This is the body of a bench stand that holds and charges a pistol-shaped lab instrument of up to 200 g. x runs rearward, z up from the bench.
- The handle is 29 mm wide. Its flat butt slopes from x 3.2, z 29.1 down to x 45.0, z 19.0. Its front leans 3.5° forward. It lifts straight up, one-handed.
- A lug under the butt, 11 x 11 mm, is centred at x 34.5 with its underside at z 16.4.
- Two vertical contact pins, 3 mm barrels with 4 mm flanges, seat at x 15.9, z 23.7 and x 22.7, z 22.1.
- A charging socket, 6.4 mm wide with its top at z 11.5, faces rearward at x 80.7, z 7.9. The plug's grip is up to 10 mm across.
- A 2 mm base closes the underside from z 3. Its 2.2 mm tapping screws enter above z 14 at x -36, and above z 27 at x 60, y ±7. It has a 7.6 mm hole at x 41.5.
- Spilt liquid must drain away from the pins.
- Bench room 180 x 80 mm; 30,000 a year.

The handle needs a close slot that it can leave without a latch. The slot is about 29.7 mm wide at the bottom, 0.3 mm clear each side, and widens upward. Its front wall leans with the handle, so a gap opens as soon as the handle rises. Behind the heel a slope 7 mm deep and 12 mm high leads the handle in.

The pins stand on bosses in a sloping gutter, 0.7 mm above its bed at their centres and almost flush on the uphill side. The gutter falls into the pit for the lug, and a tube of at least 4.1 mm bore drains the pit through the base.

I mould it in ABS with 2 mm walls, parted at the lower edge. As drawn, the crests of the cheeks miss this: they are solid and up to about 6 mm thick, so they would sink visibly and slow the cycle. Before the tool is cut, the outside must step in there, to leave 2 mm beside the slot and 2 mm over the hollow below; the slot's faces stay and guide the handle. A recess from the slot's side would not do: the outside leans inward by about 9°, so an even 2 mm wall would trap the core that draws upward. The slot opens upward and the socket's port is open at the bottom, so the tool needs no slide. A rib ends 0.05 mm above the socket and holds it down. Three bosses take the base's screws, hidden underneath.

CAD program (build123d, mm):

```python
"""Stand."""

import math
from functools import cache
from build123d import *

TILT = 13.5
RAKE = 17
HAND = Pos(-58, 0, 142.5) * Rot(0, TILT, 0)
HALF = 14.5
WALL = 2
TOP, BUTT = 28.5, -96
GRIP = [(-HALF, -8, 0), (6, -8, 0), (6, 2, 0), (57.5, -3, 17), (86, BUTT, 0), (129, BUTT, 0), (113.5, -44, 70), (104.5, -24, 45),
        (102.5, -8.5, 8), (124.5, -1, 0), (94, TOP, 0), (-HALF, TOP, 22)]
PILOT = 1.7
FLOOR = 3
SIDE = [(-56, FLOOR, 0), (83.3, FLOOR, 0), (82.7, 14, 30), (74.3, 38.5, 200), (53.5, 76, 15), (-6.5, 53.5, 150), (-55.5, 11, 8)]
PANEL = [(-46, FLOOR, 0), (75.3, FLOOR, 0), (74.8, 13, 30), (66, 32, 150), (48.5, 61.5, 12), (-1, 47, 110), (-45.5, 10, 6)]
FRONT, CREASE, APEX, REAR, PANEL_RISE = (-56, -17.5, FLOOR), (49, -32.5, FLOOR), (52, -22, 73), (83.3, -19.5, FLOOR), 1.5
SLOT_Z, SILL_Z, SILL_W = 40, 36.5, 21
LEAD_IN, GUTTER_X, GUTTER_DEEP, DRAIN_X, DRAIN_D = (7, 12), 11.5, 3, 41.5, 4.4
BASE_SCREWS = [(-36, 0, 14), (60, -7, 27), (60, 7, 27)]  # x, y, top of the base's tower
DOCK, LUG = Pos(34.5, 0, 16.4), 11  # the underside of the handle's lug
STUDS = [Pos(x, 0, BUTT) for x in (99, 106)]
PIN_D = 3
PIN_SEAT = 2.3
PINS = [Pos((HAND * stud).position) * Pos(0, 0, -PIN_SEAT) for stud in STUDS]
UP, DOWN = (Align.CENTER, Align.CENTER, Align.MIN), (Align.CENTER, Align.CENTER, Align.MAX)


def outline(corners, inset=0):
    with BuildSketch() as shape:
        Polygon(*[c[:2] for c in corners], align=None)
        for x, y, radius in (c for c in corners if len(c) > 2 and c[2]):
            fillet(shape.vertices().sort_by_distance((x, y))[0], radius)
        if inset:
            offset(amount=-inset, kind=Kind.INTERSECTION)
    return shape.sketch


def span(x0, x1, y0, y1, radius=0, inset=0):
    return outline([(x0, y0, radius), (x1, y0, radius), (x1, y1, radius), (x0, y1, radius)], inset)


def prism(shape, plane, depth, taper=0):
    """The sketch drawn out along the plane's normal, narrowing by taper degrees."""
    with BuildPart() as part:
        with BuildSketch(plane):
            add(shape)
        extrude(amount=depth)
        if taper:
            draft([f for f in part.faces() if abs(f.normal_at().dot(plane.z_dir)) < 0.5], plane, taper)
    return part.part


def turned(*profile, axis=Axis.Z):
    """A solid of revolution from its half section in the XZ plane."""
    with BuildPart() as part:
        with BuildSketch(Plane.XZ):
            add(outline(profile))
        revolve(axis=axis)
    return part.part


def pilot():
    return turned((0, 0), (PILOT / 2 + 0.05, 0), (PILOT / 2 - 0.05, 10.5), (0, 10.5))


@cache
def flank(panel, inset):
    """The stand's left half, or its raised panel: the side outline between two leaning facets."""
    with BuildPart() as body:
        add(prism(outline([(x, z - inset * (z == FLOOR) * 2, r) for x, z, r in (PANEL if panel else SIDE)], inset), Plane.XZ, 50))
        for a, b in ((FRONT, CREASE), (CREASE, REAR)):
            facet = Plane(a, z_dir=(Vector(b) - Vector(a)).cross(Vector(APEX) - Vector(a)))
            split(bisect_by=facet.offset(PANEL_RISE * panel - inset), keep=Keep.BOTTOM)
        fillet(body.edges().sort_by_distance((CREASE[0], -30, 25))[0], 15 - inset)
        if not inset:
            fillet([e for e in Shell(body.faces().filter_by(lambda f: f.normal_at().Y < -0.5)).edges()
                    if e.center().Z > FLOOR + 0.1 and e.distance_to((CREASE[0], -30, 25)) > 12], 2.5)
    return body.part


def slot(grow):
    """The room for the handle between the cheeks. A slope leads the heel in; a gutter runs past the contacts into the pit for the lug, which drains."""
    (toe, _, toe_z), (heel, _, heel_z) = [(HAND * Pos(x, 0, BUTT)).position for x in (GRIP[4][0] - 0.3, GRIP[5][0] + 0.2)]
    lean, y, (pit, _, pit_z) = math.tan(math.radians(RAKE - TILT)), HALF + 0.25, (DOCK * Pos(-LUG / 2 - 0.5, 0, -0.2)).position
    side = [(toe - 60 * lean, toe_z + 60), (toe, toe_z), (heel, heel_z), (heel + 0.15, SLOT_Z - LEAD_IN[1]), (heel + LEAD_IN[0], SLOT_Z),
            (70.5, SLOT_Z), (71.5, SILL_Z), (95, SILL_Z), (95, toe_z + 60)]
    plan = [(-9, -y), (heel + 1, -y), (77, 0.4 - SILL_W / 2), (90, 0.4 - SILL_W / 2)]
    bed = lambda x: (x, toe_z - GUTTER_DEEP - (x - toe) * math.tan(math.radians(TILT)))
    gutter = [(GUTTER_X - 0.2, 30), bed(GUTTER_X), bed(pit - 1.2), (pit, pit_z + 1.5), (pit + 0.05, pit_z), (heel - 0.5, pit_z), (heel - 0.3, 30)]
    with BuildPart() as trough:
        add(prism(outline(gutter, -grow), Plane.XZ.offset(-25), 50))
        add(prism(span(0, 50, -6, 6, inset=-grow), Plane.XY.offset(13), 20, -3), mode=Mode.INTERSECT)
    with BuildPart() as room:
        add(prism(outline(side, -grow), Plane.XZ.offset(-25), 50))
        add(prism(outline(plan + [(x, -y) for x, y in plan[::-1]], -grow), Plane.XY.offset(12), 70, -0.6), mode=Mode.INTERSECT)
        add(trough)
    return room.part


@cache
def stand_room():
    with BuildPart() as room:
        add(flank(False, WALL))
        add(prism(outline([(-2.5, 34), (45, 75), (-2.5, 75)]), Plane.XZ.offset(HALF + 1.2), 20, -0.6), mode=Mode.SUBTRACT)  # the cheeks' thin crests are solid
        add(flank(True, WALL))
        mirror(about=Plane.XZ)
        add(slot(WALL), mode=Mode.SUBTRACT)
    return room.part


@cache
def stand_skin():
    with BuildSketch() as back:  # the back panel lies a little below the cheeks
        add(outline([(60, 20), (80.3, 20), (84, 10), (90, 10), (90, SLOT_Z), (60, SLOT_Z)]))
        add(outline(SIDE, 0.3), mode=Mode.SUBTRACT)
    with BuildPart() as body:
        add([flank(False, 0), flank(True, 0)])
        mirror(about=Plane.XZ)
        add([slot(0), prism(back.sketch, Plane.XZ.offset(-SILL_W / 2), SILL_W)], mode=Mode.SUBTRACT)
    return body.part


with BuildPart() as stand:
    add(stand_skin())
    add(stand_room(), mode=Mode.SUBTRACT)
    with BuildPart() as inside:
        for x, y, z in BASE_SCREWS:
            with Locations((x, y, z)):
                Cone(2.3, 2.5, 12 if y else 15, align=UP)
                add(pilot(), mode=Mode.SUBTRACT)
        add(prism(span(77, 82, -0.6, 0.6), Plane.XY.offset(11.55), 18, -0.6))  # holds the socket down
        add([flank(False, 1), flank(False, 1).mirror(Plane.XZ)], mode=Mode.INTERSECT)
    with Locations(*PINS):
        add(turned((0, 0), (2.6, 0), (2.7, -2), (2.6, -6), (0, -6)))
        Cylinder(PIN_D / 2, 7, align=DOWN, mode=Mode.SUBTRACT)
    with Locations((DRAIN_X, 0, FLOOR)):  # the drain leads out through the base
        Cone(DRAIN_D / 2 + 1.2, DRAIN_D / 2 + 1.4, 12, align=UP)
        Cone(DRAIN_D / 2 - 0.15, DRAIN_D / 2, 14, align=UP, mode=Mode.SUBTRACT)
    add(prism(span(82.3, 86, -5.2, 5.2), Plane.XY.offset(FLOOR), 13, -1), mode=Mode.SUBTRACT)  # port
    add(prism(span(79, 86, -3.2, 3.2), Plane.XY.offset(FLOOR), 7.9, 1), mode=Mode.SUBTRACT)

result = stand.part
```
